The fixed body of a sealed robot joint reducer, 600 a year, holds everything else and passes 11,025 Nm peak torque and 8,820 Nm of tilt to the robot's link. With depths from the output face, it takes a 310 mm seal, 16 wide, at 8; two bearing outer rings of 300 mm, 19 wide, whose backs stand at 52 and 96; forty 12 mm rolling pins on a 285 mm circle between those backs, each loaded by up to 6 kN from each of two discs; and at 123 a cover with a 299.9 mm spigot and twelve M6 screws on a 314 mm circle. The link has a 329 H7 bore, comes on from either side, and has 36 places at 10 degrees on a 350 mm circle: 33 for M10 screws, one for a 12 mm dowel on 353 mm, and two free, opposite each other.

The body has to be stiff where the pins push, so I lay the 370 mm flange from 52.5 to 96, right over them. That leaves 21 mm of iron between a groove's bottom and a flange hole. Ductile iron, sand-cast, gives this stepped ring with little to turn away, and a pattern is affordable at 600 a year.

Both bearing seats are 299.965 mm, a press fit. Between them a 285 mm land makes the two shoulders and holds the pins in half-round grooves. The grooves reach out to 297 mm, so the pins slide in through a seat. The seats are ground first; the grooves are then milled and form-ground from them, to a position zone of 0.006 mm, because their place sets the gear's play. That last step goes to an outside grinder.

Spigots of 329 mm stand on both sides of the flange for the link. The two free bolt places become M10 threads, tapped right through, to jack the link off.

CAD program (CadQuery, mm):

```python
"""Housing."""

import math
import cadquery as cq

BREAK = 0.5  # usual chamfer of a turned edge
LEAD = 1  # lead-in of seats and bores
MOUTH = 0.3  # chamfer of drilled holes
CORNER = -0.5
N7 = 0.035  # under size of a bore that a bearing is pressed into
DRILL_POINT = 140
COARSE = {6: (1, 5), 8: (1.25, 6.8), 10: (1.5, 8.5), 12: (1.75, 10.2), 16: (2, 14)}  # ISO metric thread: pitch, tap drill
FLANGE_D, FLANGE_FRONT, FLANGE_BACK, FLANGE_CHAMFER = 370, 52.5, 96, 1.5
SPIGOT_D, NOSE = 329, 8  # h7, locates the host's link on either side
HOUSING_BACK = 123
FLANGE_CIRCLE, FLANGE_PLACES, FLANGE_HOLE = 350, 36, 11  # ISO 273 clearance for M10
FLANGE_ANGLES = [(k + 0.5) * 360 / FLANGE_PLACES for k in range(FLANGE_PLACES)]
JACK_M, JACK_ANGLES = 10, (225, 45)  # jacking threads, tapped right through for a host on either side
FLANGE_DOWEL_D, FLANGE_DOWEL_CIRCLE, FLANGE_DOWEL_ANGLE = 12, 353, 135  # H7, for an ISO 8734 dowel
BOLT_ANGLES = [a for a in FLANGE_ANGLES if a not in (*JACK_ANGLES, FLANGE_DOWEL_ANGLE)]
OUTER_SEAL_OD, OUTER_SEAL_W = 310, 16
SEAL_BACK = NOSE + OUTER_SEAL_W
PINS, PIN_D, PIN_CIRCLE = 40, 12, 285
DISC_ROOM = 20
MIDDLE = 74  # where the two discs meet
DISCS_FRONT, DISCS_BACK = MIDDLE - DISC_ROOM, MIDDLE + DISC_ROOM
WASHER_T = 2
ROOM_FRONT, ROOM_BACK = DISCS_FRONT - WASHER_T, DISCS_BACK + WASHER_T  # backs of the two bearing outer rings; the pins' land lies between them
MAIN_OD = 300
HOUSING_BORE = MAIN_OD - N7
COVER_M = 6
COVER_DEPTH = 14
COVER_CIRCLE = 314
COVER_SCREWS = 12
HOUSING = [
    (OUTER_SEAL_OD, NOSE, BREAK), (SPIGOT_D, NOSE, LEAD), (SPIGOT_D, FLANGE_FRONT, -LEAD), (FLANGE_D, FLANGE_FRONT, FLANGE_CHAMFER),
    (FLANGE_D, FLANGE_BACK, FLANGE_CHAMFER), (SPIGOT_D, FLANGE_BACK, -LEAD), (SPIGOT_D, HOUSING_BACK, BREAK), (HOUSING_BORE, HOUSING_BACK, LEAD),
    (HOUSING_BORE, ROOM_BACK, CORNER), (PIN_CIRCLE, ROOM_BACK, BREAK), (PIN_CIRCLE, ROOM_FRONT), (HOUSING_BORE, ROOM_FRONT, CORNER),
    (HOUSING_BORE, SEAL_BACK, LEAD), (OUTER_SEAL_OD, SEAL_BACK, CORNER)]


def polar(radius, angle):
    return radius * math.cos(math.radians(angle)), radius * math.sin(math.radians(angle))


def around(radius, angles):
    return [polar(radius, a) for a in angles]


def half_section(corners):
    """The face to revolve about z, with its chamfers and radii."""
    points = [(d / 2, z) for d, z, *_ in corners]
    section = cq.Sketch().polygon([*points, points[0]])
    for d, z, edge in (c for c in corners if len(c) == 3):
        corner = section.reset().vertices(cq.selectors.NearestToPointSelector((d / 2, z, 0)))
        if edge > 0:
            section = corner.chamfer(edge)
        else:
            section = corner.fillet(-edge)
    return section.reset()


def turned(corners):
    return cq.Workplane("XZ").placeSketch(half_section(corners)).revolve(360, (0, 0, 0), (0, 1, 0))


def drilled_depth(size, depth):
    """A blind thread is drilled two pitches deeper than it is tapped."""
    return depth + math.ceil(2 * COARSE[size][0] - 0.5)


def through_hole(d, thick):
    """A hole's room, along +z, with a chamfer at both mouths."""
    return turned([(0, 0), (d + 2 * MOUTH, 0), (d, MOUTH), (d, thick - MOUTH), (d + 2 * MOUTH, thick), (0, thick)])


def tapped_hole(size, depth):
    """A hole's room, from its mouth along +z, with a chamfer at the mouth and a drill's point."""
    drill, bottom = COARSE[size][1], drilled_depth(size, depth)
    tip = drill / 2 / math.tan(math.radians(DRILL_POINT / 2))
    return turned([
        (0, 0), (size + 2 * MOUTH, 0), (size, MOUTH), (size, depth),
        (drill, depth), (drill, bottom), (0, bottom + tip)])


def cut_holes(body, plane, places, room):
    tool = room.val()
    return body.copyWorkplane(cq.Workplane(plane)).pushPoints(places).cutEach(lambda loc: tool.moved(loc), True)


thick = FLANGE_BACK - FLANGE_FRONT
front = cq.Plane(origin=(0, 0, FLANGE_FRONT), xDir=(1, 0, 0), normal=(0, 0, 1))
behind = cq.Plane(origin=(0, 0, HOUSING_BACK), xDir=(1, 0, 0), normal=(0, 0, -1))
COVER_ANGLES = [k * 360 / COVER_SCREWS for k in range(COVER_SCREWS)]

# pin grooves, form-ground from the ground seats; sent out for it, as the shop's grinder doesn't index
grooves = (
    cq.Workplane("XY", origin=(0, 0, ROOM_FRONT))
    .polarArray(PIN_CIRCLE / 2, 0, 360, PINS)
    .circle(PIN_D / 2)
    .extrude(ROOM_BACK - ROOM_FRONT)
)
housing = turned(HOUSING).cut(grooves)
housing = cut_holes(housing, front, around(FLANGE_CIRCLE / 2, BOLT_ANGLES), through_hole(FLANGE_HOLE, thick))
housing = cut_holes(housing, front, around(FLANGE_CIRCLE / 2, JACK_ANGLES), through_hole(JACK_M, thick))
housing = cut_holes(housing, front, around(FLANGE_DOWEL_CIRCLE / 2, [FLANGE_DOWEL_ANGLE]), through_hole(FLANGE_DOWEL_D, thick))
housing = cut_holes(housing, behind, around(COVER_CIRCLE / 2, COVER_ANGLES), tapped_hole(COVER_M, COVER_DEPTH))

result = housing
```
